This lid closes the front of a 1U server, over the drive cage, and stays on in service. Zero points: x at the chassis's middle, y at the ears' front face, z at the underside.

Behind it, from y = 163.2, lies a sliding cover that moves back 10 mm and then lifts. Its studs come free of the side walls' slots after 7 mm; until about then its edge must be held down too. That cover has tabs of its own, which reach 6.8 mm under this lid at x = -172 to -135, -65 to -30, 40 to 75 and 140 to 170. It also carries a spring catch with teeth 12 wide at x = -189, y = 166.3 to 170, which rise from below to z = 42.3 and need an edge to hold on.

The side walls' outsides are at x = ±217.6. Earthing contacts stand out from them to ±218 at y = 60 and 135, z = 36.5, in slots that reach down to z = 33. The cage roof's top is at z = 36.4. Stay within 438 wide, z = 43.4, and behind y = 25. Quantity: 4,000 yearly.

Everything around this lid is fixed by the sliding cover, so its rear edge decides the shape. Four tabs step down there and reach 9.8 mm under the other cover, between that cover's own tabs. They support that cover's edge from below. What holds it down is its own tabs, which lie under this lid's edge for the first 6.8 mm of its travel and then let it lift. The tab at x = -189 has a 14 mm wide window, whose edge the catch's teeth hold on.

The lid is galvanised steel, 1 mm thick, punched and bent. Bent square, its skirts would have their inner faces at x = ±218, where they would barely touch the earthing contacts and not press. So each skirt is bent 1.2° further inward: at the contacts' tips, z = 35.4, its inner face lies at ±217.83 and pushes them in by about 0.2 mm. The skirts end at z = 32.4, still 0.17 mm clear of the side walls, so they also cover the slots around those contacts.

Since it stays on in service, it needs no quick release. Four countersunk holes take flush M3 screws into standoffs on the cage roof, which also support the sheet between its skirts. The screws need 4.6 mm heads; the usual 5.5 mm head would stand 0.45 mm proud.

CAD program (FreeCAD, mm):

```python
"""Front cover."""

import math

import FreeCAD as App
import Part
from FreeCAD import Vector

WIDTH = 438
HEIGHT = 43.4
T = 1
BEND = 1
PLAY = 0.2
RELIEF = 1.2
LID = HEIGHT - T  # underside of the covers
EAR_LEG = 25
SINK_D, HOLE = 4.6, 3.2  # countersink and hole of the flush M3 screws
SEAM = 163
SKIRT = 32.4
SKIRT_TOE = 1.2  # degrees bent past square, so that the skirts press the earthing contacts in by about 0.2
KEY_X = -189
LEAF_W = 20
CATCH_W, CATCH_Y = 12, (166.3, 170)  # the catch's teeth are clear of this lid after 7 of the sliding cover's travel
SIDES = (-1, 1)

LID_SCREWS = [(s * x, y) for s in SIDES for x, y in ((178, 85), (75, 105))]


def about(middle, size):
    return middle - size / 2, middle + size / 2


def block(x, y, z):
    """A box between two values on each axis."""
    return Part.makeBox(x[1] - x[0], y[1] - y[0], z[1] - z[0], Vector(x[0], y[0], z[0]))


def prism(points, direction):
    """A closed outline, extruded."""
    return Part.Face(Part.makePolygon(points + points[:1])).extrude(direction)


def fillet_at(shape, radius, middles):
    """Fillet the edges that have their middles at these points."""
    edges = [e for e in shape.Edges if any(e.CenterOfMass.distanceToPoint(m) < 1e-4 for m in middles)]
    return shape.makeFillet(radius, edges)


def toed_block(half, y, top, tip, radius):
    """A block along y, 2 x half wide at the top, whose sides lean in by the toe; its top edges are rounded."""
    foot = half - (top - tip) * math.tan(math.radians(SKIRT_TOE))
    outline = [(-half, top), (half, top), (foot, tip), (-foot, tip)]
    body = prism([Vector(x, y[0], z) for x, z in outline], Vector(0, y[1] - y[0], 0))
    return fillet_at(body, radius, [Vector(s * half, (y[0] + y[1]) / 2, top) for s in SIDES])


def channel(half, y, top, tip):
    """A channel along y: its outside is 2 x half wide at the top, and its skirts lean in."""
    toe = math.radians(SKIRT_TOE)
    inner = half - T / math.cos(toe) - T * math.tan(toe)  # keeps the skirts T thick
    outside = toed_block(half, y, top, tip, BEND + T)
    inside = toed_block(inner, y, top - T, tip, BEND)
    return outside.cut(inside)


def joggled_tab(a, b, reach):
    """A tab that steps down from the cover's edge and reaches under the next cover."""
    mid, low = LID + T / 2, LID - T / 2 - 0.3
    start, end = SEAM - 9, SEAM - 1.5  # the bends of the step
    miter = T / 2 * math.tan(math.atan2(mid - low, end - start) / 2)
    upper = [(start + miter, mid + T / 2), (end + miter, low + T / 2)]
    lower = [(end - miter, low - T / 2), (start - miter, mid - T / 2)]
    outline = [
        (SEAM - 12, mid + T / 2),
        *upper,
        (SEAM + reach, low + T / 2),
        (SEAM + reach, low - T / 2),
        *lower,
        (SEAM - 12, mid - T / 2),
    ]

    def corner(point):
        return Vector((a + b) / 2, *point)

    tab = prism([Vector(a, y, z) for y, z in outline], Vector(b - a, 0, 0))
    tab = fillet_at(tab, BEND + T, [corner(upper[0]), corner(lower[0])])
    return fillet_at(tab, BEND, [corner(upper[1]), corner(lower[1])])


cover = channel(WIDTH / 2, (EAR_LEG + PLAY, SEAM), HEIGHT, SKIRT)

for a, b, reach in [(*about(KEY_X, LEAF_W), 10), (-128, -72, 10), (-23, 33, 10), (82, 133, 10)]:
    cover = cover.cut(block((a - RELIEF, b + RELIEF), (SEAM - 11, SEAM), (LID, HEIGHT)))
    cover = cover.fuse(joggled_tab(a, b, reach)).removeSplitter()

# window for the catch
cover = cover.cut(block(about(KEY_X, CATCH_W + 2), (CATCH_Y[0] - 0.5, CATCH_Y[1] + 0.3), (LID - 2, LID)))

down = Vector(0, 0, -1)
for x, y in LID_SCREWS:
    top = Vector(x, y, HEIGHT)
    cover = cover.cut(Part.makeCylinder(HOLE / 2, 3 * T, top, down))
    cover = cover.cut(Part.makeCone(SINK_D / 2, 0, SINK_D / 2, top, down))

result = cover
Part.show(result)
```
